A motor shaft plugs into this worm, which drives a 28-tooth bronze wheel at 14:1. Take x along the worm from the wheel's axis, which crosses 44.5 mm away.

- Motor shaft: 11 mm across with a 4 x 4 key, reaching from −65 to −42. It must slide out for service.
- Shaft seal, 20 mm bore: −61 to −54.
- Floating bearing, 20 mm bore: −50 to −43.
- Thrust bearing, 15 mm bore: 35 to 46, held by a standard 15 mm circlip.
- Wheel: axial module 2.25, pitch diameter 63 mm, profile shifted outward by 1 mm, cut for a right-handed worm with straight 20° flanks in its axial section.

The worm is fitted from the motor's end through a 31 mm bore. It runs in oil at 1,610 rpm and meets 860 N of thrust either way at peak load. The works can't grind threads, so hardening mustn't distort the flanks. Quantity: 5,000 a year.

Fourteen to one on 28 teeth means two starts. The shifted wheel leaves 44.5 − 31.5 − 1 = 12 mm for the worm's pitch radius. That gives a 10.6° lead and a 28.5 mm tip, which passes the 31 mm bore.

Since the thread can't be ground, I turn and thread heat-treated 31CrMoV9, nitride it without a quench and polish the flanks. Only journals and socket are ground. Full thread runs 16 mm either side of the wheel's axis and then slopes down to 18 mm necks.

The socket is 22 mm deep, with a keyway 0.05 mm wide of the key so that the motor slides off. The broach runs out into a 15.4 mm groove. It lies under the 23 mm collar, where 3.8 mm of wall remains; under the 20 mm journal it would be 2.3 mm. A 19 mm shoulder and the circlip trap the thrust bearing. The input end tapers to 17.7 mm to lead the seal's lip on.

CAD program (CadQuery, mm):

```python
"""Worm; z is the brief's x, from the wheel's axis, with the motor's end at negative z."""

from math import pi, radians, tan
import cadquery as cq

DIE_DRAFT = 2
K5 = 0.01
D10 = 0.05
LEAD_IN = 0.5
THRUST_BEARING = (15, 35, 11)
INPUT_BEARING = (20, 32, 7)
INPUT_NOSE_D = 17.7
SEAL_LEAD_IN = 3
WORM_CLIP = (14.3, 18.7, 1)
CLIP_PLAY = 0.1
MOTOR_KEY = (4, 16, 2.5, 1.8)
MODULE = 2.25
STARTS = 2
WORM_D = 24
FLANK = 20
LEAD = pi * MODULE * STARTS
WORM_TIP = WORM_D / 2 + MODULE
WORM_ROOT = WORM_D / 2 - 1.2 * MODULE
SHAFT_D = 11
THRUST_X = 35
CLIP_X = THRUST_X + THRUST_BEARING[2]
WORM_FROM, WORM_TO, INPUT_SHOULDER, INPUT_COLLAR_D, THRUST_COLLAR_D = -61, 49, -43, 23, 19
THREAD_HALF, NECK_HALF, NECK_D, SOCKET_DEEP, KEYWAY_LONG, RUN_OUT = 16, 31, 18, 22, 19.5, (15.4, 2)


def lean(length, draft=DIE_DRAFT):
    return length * tan(radians(draft))


def turned(points):
    """An outline (r, z) revolved about z."""
    return cq.Workplane("XZ").polyline(points).close().revolve(360, (0, 0, 0), (0, 1, 0))


def round_bar(points):
    """All that lies between a contour (r, z) and the axis."""
    return turned([(0, points[0][1]), *points, (0, points[-1][1])])


def ring(bore, outside, high, z=0):
    return turned([(bore / 2, z), (outside / 2, z), (outside / 2, z + high), (bore / 2, z + high)])


def blind(d, deep):
    """A drilled hole below z = 0, with its point."""
    return turned([(0, 0), (d / 2, 0), (d / 2, -deep), (0, -deep - lean(d / 2, 20))])


def keyway(bore, key, start, end, play=0):
    """A hub's keyway on +x."""
    return (
        cq.Workplane("XY", origin=(0, 0, start))
        .box(bore / 2 + key[3], key[0] + play, end - start, centered=(False, True, False))
    )


def groove_half(r):
    """Half the width of the worm's groove at a radius."""
    return LEAD / STARTS / 4 + lean(r - WORM_D / 2, FLANK)


def worm_outline(stock=0):
    """From the socket's end to the far end; stock stays on the ground journals."""
    near, far, neck = (INPUT_BEARING[0] + K5) / 2 + stock, (THRUST_BEARING[0] + K5) / 2 + stock, NECK_D / 2
    return [(INPUT_NOSE_D / 2 + stock, WORM_FROM), (near, WORM_FROM + SEAL_LEAD_IN), (near, INPUT_SHOULDER), (INPUT_COLLAR_D / 2, INPUT_SHOULDER),
            (INPUT_COLLAR_D / 2, -NECK_HALF - 6), (neck, -NECK_HALF), (neck, -THREAD_HALF - 6), (WORM_TIP, -THREAD_HALF), (WORM_TIP, THREAD_HALF),
            (neck, THREAD_HALF + 6), (neck, NECK_HALF - 1), (THRUST_COLLAR_D / 2, THRUST_X - 1.5), (THRUST_COLLAR_D / 2, THRUST_X), (far, THRUST_X),
            (far, WORM_TO - LEAD_IN), (far - LEAD_IN, WORM_TO)]


SOCKET_MOUTH = [(SHAFT_D / 2 + 1, WORM_FROM), (SHAFT_D / 2 - 0.2, WORM_FROM + 2)]

points, top = worm_outline(), WORM_TIP + 0.5
section = [(WORM_ROOT, -groove_half(WORM_ROOT)), (top, -groove_half(top)), (top, groove_half(top)), (WORM_ROOT, groove_half(WORM_ROOT))]
turn = (
    cq.Workplane("XZ")
    .polyline(section)
    .close()
    .sweep(cq.Wire.makeHelix(LEAD, LEAD, WORM_D / 2), isFrenet=True)
)

worm = round_bar(points[6:10]).rotate((0, 0, 0), (0, 0, 1), 90)
for k in range(-5, 3):  # finish-cut, nitrided with no quench and polished, instead of case-hardened and thread-ground
    worm = worm.cut(turn.translate((0, 0, (k + 0.5) * LEAD / STARTS)))
for journal in (points[:7], points[9:]):
    worm = worm.union(round_bar(journal).rotate((0, 0, 0), (0, 0, 1), 90))

socket = blind(SHAFT_D + 2 * K5, SOCKET_DEEP).rotate((0, 0, 0), (1, 0, 0), 180).translate((0, 0, WORM_FROM))
worm = (
    worm.cut(socket)
    .cut(round_bar(SOCKET_MOUTH))
    .cut(keyway(SHAFT_D, MOTOR_KEY, WORM_FROM, WORM_FROM + KEYWAY_LONG, D10))
    .cut(ring(0, *RUN_OUT, WORM_FROM + KEYWAY_LONG))
    .cut(ring(*WORM_CLIP[:2], WORM_CLIP[2] + CLIP_PLAY, CLIP_X))
)

result = worm
```
